Opposite each roll servo of a walking robot, an idler disc turns on a small fixed pin. That pin is wanted here. Datum: the outer face of the sheet bracket that holds it, z outward.
- Bracket: 1.52 mm sheet with a 6.2 mm hole. Behind it there is 10 mm of depth from the datum, and an M6 lock nut goes there.
- Bearing: 8 × 14 × 4 mm, its inner ring 10.2 mm across at the face. It must be able to shift 0.3 mm along the pin while a fork slides on.
- A cap closes the outer end at z = 4.9 mm, held by an M3 screw that reaches 6 mm into the pin.
- Load: up to 65 N across the pin, at the bearing.
- The pin must be held from turning while the nut is tightened.
- 20 a year, in a dry room.

An M3 thread inside an M6 stem leaves little metal, so I turn the pin from stainless steel. Grade 303 cuts cleanly and needs no coating in the bearing's bore.

A 10 mm collar, 0.6 mm thick, clamps on the sheet and touches only the bearing's inner ring. The seat is 7.97 mm across and 4.3 mm long, so the 4 mm bearing slides with 0.3 mm of float under its cap. The M6 stem is 9.5 mm long. It reaches through the sheet and 2 mm past a low lock nut, 6 mm high, and stays inside the 10 mm of depth. A full-height lock nut is up to 8 mm high and would swallow the stem's end, so the low one must be used.

The M3 hole is tapped 7.5 mm deep for the screw's 6 mm. A 3 mm hex socket in the stem's end lets a key hold the pin against the nut. At the first thread, 4.8 mm across its root and bored 3 mm, 65 N on a lever of 4.25 mm gives about 30 MPa. The nut's pull comes on top. Tightened to 1 N m beyond its running torque, it pulls with about 830 N (torque over 0.2 × 6 mm), which adds 75 MPa on the 11 mm² left there. That makes 105 MPa, and 303 yields at about 200 MPa. The 10 N m usual for a steel M6 would tear the stem off, so the nut must be tightened with a torque wrench, to that 1 N m.

The part in FreeCAD (millimetres):

```python
"""Pivot stub. Collar on z = 0, the bearing's seat above it, the threaded stem below; tapped M3 for the cap."""

import math

import FreeCAD as App
import Part
from FreeCAD import Vector

HORN_T = 4
SHAFT_D = 8  # the bearing's bore
IDLER_FLOAT = 0.3
M3 = 3
EDGE_BREAK = 0.3
BRACKET_T = 1.52
BRACKET_Y = 24.5
STUB_COLLAR_D, STUB_COLLAR, STUB_STEM, STUB_TAPPED = 10, 0.6, 9.5, 7.5
STUB_THREAD = 6
STUB_SEAT = SHAFT_D - 0.03
STUB_BORE = 2.5
STUB_KEY, STUB_SOCKET, STUB_KEY_L, STUB_KEY_DRILLED = 3, 3.06, 3.5, 4.5  # a hex key holds the stub against its lock nut
STUB_Y = BRACKET_Y + BRACKET_T
REAR_SEAT = STUB_Y + STUB_COLLAR + IDLER_FLOAT + HORN_T

top, seat, stem = REAR_SEAT - STUB_Y, STUB_SEAT / 2, STUB_THREAD / 2
profile = [Vector(x, 0, z) for x, z in (
    (STUB_BORE / 2, -STUB_STEM), (stem - 0.5, -STUB_STEM), (stem, 0.5 - STUB_STEM), (stem, 0),
    (STUB_COLLAR_D / 2, 0), (STUB_COLLAR_D / 2, STUB_COLLAR), (seat, STUB_COLLAR),
    (seat, top - EDGE_BREAK), (seat - EDGE_BREAK, top), (M3 / 2, top),
    (M3 / 2, top - STUB_TAPPED), (STUB_BORE / 2, top - STUB_TAPPED))]
stub = Part.Face(Part.makePolygon(profile + profile[:1])).revolve(Vector(0, 0, 0), Vector(0, 0, 1), 360)

stub = stub.cut(Part.makeCylinder(STUB_KEY / 2, STUB_KEY_DRILLED, Vector(0, 0, -STUB_STEM)))

corner = STUB_SOCKET / 2 / math.cos(math.radians(30))
hexagon = [Vector(corner * math.cos(math.radians(60 * i)), corner * math.sin(math.radians(60 * i)), -STUB_STEM)
           for i in range(6)]
socket = Part.Face(Part.makePolygon(hexagon + hexagon[:1])).extrude(Vector(0, 0, STUB_KEY_L))
stub = stub.cut(socket)

result = stub
Part.show(result)
```
